Please design the gear on the motor shaft that drives the first planetary stage of a small gearhead.

The datum is the shaft's front end, measuring toward the motor. The shaft has a knurled seat of 2.55 mm, +0.04/0, for the first 4.5 mm, then a 2.99 mm shoulder. Three planets of 14 teeth, module 0.5, 20°, profile shift 0.32, stand on a 7.65 mm radius. They reach from 0.2 mm ahead of the datum to 3.3 mm behind it, inside a fixed 44-tooth ring. The stage must reduce 3.75:1.

A planet carrier turns 0.3 mm ahead of the datum. From 3.4 mm back, the gear passes through a washer with a 9.4 mm hole. It has to slide between the planets blind, when the motor is fitted.

Peak torque is 0.05 N m, reversing, at up to 8,000 rpm in grease. We build 20,000 gearheads a year.

A 3.75:1 stage with a 44-tooth ring needs 44 / 2.75 = 16 teeth. The planets' profile shift already fills the 7.65 mm centre distance, so these teeth are unshifted. Their 9 mm tip circle clears the washer by 0.2 mm all round.

I sinter the gear: the press forms teeth and bore together, and 20,000 a year pays for the die. The skin is hardened for wear, since load is slight: 0.05 / (3 × 0.00408) = 4 N at each mesh.

The length is 4.5 mm, the whole knurl, with 3.3 mm of it in mesh. A 2.5 mm bore gives 0.05 to 0.09 mm of press on the knurl and leaves 2.1 mm of metal under the teeth. A 0.15 mm chamfer at the rear of the bore starts it on the shaft.

The front tooth ends are bevelled 0.3 mm deep, so that they find the planets' gaps. Each tooth is thinned by 0.04 mm for running play.

CAD program (CadQuery, mm):

```python
"""Pinion."""

import math
import cadquery as cq

LEAD_IN = 0.3
MODULE, PRESSURE_ANGLE, THINNING = 0.5, 20, 0.04  # each tooth is thinned for backlash
SUN_TEETH = 16
BEVEL_W = 0.5
BEVEL_LAND = 0.15
PINION_BORE = 2.5
PINION_L = 4.5


def polar(r, degrees):
    return r * math.cos(math.radians(degrees)), r * math.sin(math.radians(degrees))


def involute(angle):
    return math.tan(angle) - angle


def tooth_flank(teeth, shift, low, high, thinning, steps=5):
    """(radius, half angle of the tooth) along an involute flank."""
    rack = math.radians(PRESSURE_ANGLE)
    base = MODULE * teeth / 2 * math.cos(rack)
    at_base = (math.pi / 2 + 2 * shift * math.tan(rack) - thinning / MODULE) / teeth + involute(rack)
    radii = [max(low, base) + (high - max(low, base)) * (k / steps) ** 1.5 for k in range(steps + 1)]
    return [(r, math.degrees(at_base - involute(math.acos(min(base / r, 1))))) for r in radii]


def gear_outline(teeth, shift, turned):
    """A spur gear with rounded roots; a tooth stands at the angle turned."""
    pitch, tip, root = 360 / teeth, MODULE * (teeth / 2 + shift + 1), MODULE * (teeth / 2 + shift - 1.25)
    flank, low = tooth_flank(teeth, shift, root, tip, THINNING), root + 0.4 * MODULE
    outline = cq.Workplane("XY").moveTo(*polar(low, turned - flank[0][1]))
    for at in (turned + k * pitch for k in range(teeth)):
        rising, falling = [polar(r, at - a) for r, a in flank], [polar(r, at + a) for r, a in flank[::-1]]
        outline = (
            outline.lineTo(*rising[0])
            .spline(rising[1:], includeCurrent=True)
            .threePointArc(polar(tip, at), falling[0])
            .spline(falling[1:], includeCurrent=True)
            .lineTo(*polar(low, at + flank[0][1]))
            .threePointArc(polar(root, at + pitch / 2), polar(low, at + pitch - flank[0][1]))
        )
    return outline.close()


def sun_outline():
    return gear_outline(SUN_TEETH, 0, 180 / SUN_TEETH)


def bevel_teeth(part, teeth, shift, z, way):
    """Bevels the ends of the teeth in the face at z, which looks up (1) or down (-1). The bevel ends in a land, for the punch."""
    land = MODULE * (teeth / 2 + shift + 1) - BEVEL_LAND
    ring = (
        cq.Workplane("XZ")
        .polyline([(land - BEVEL_W, z), (land, z - way * LEAD_IN), (land + 1, z - way * LEAD_IN), (land + 1, z)])
        .close()
        .revolve(360, (0, 0, 0), (0, 1, 0))
    )
    return part.cut(ring)


pinion = sun_outline().extrude(PINION_L)
pinion = bevel_teeth(pinion, SUN_TEETH, 0, 0, -1)
pinion = (
    pinion.faces(">Z")
    .workplane(origin=(0, 0, PINION_L))
    .cskHole(PINION_BORE, PINION_BORE + LEAD_IN, 90)
)

result = pinion
```
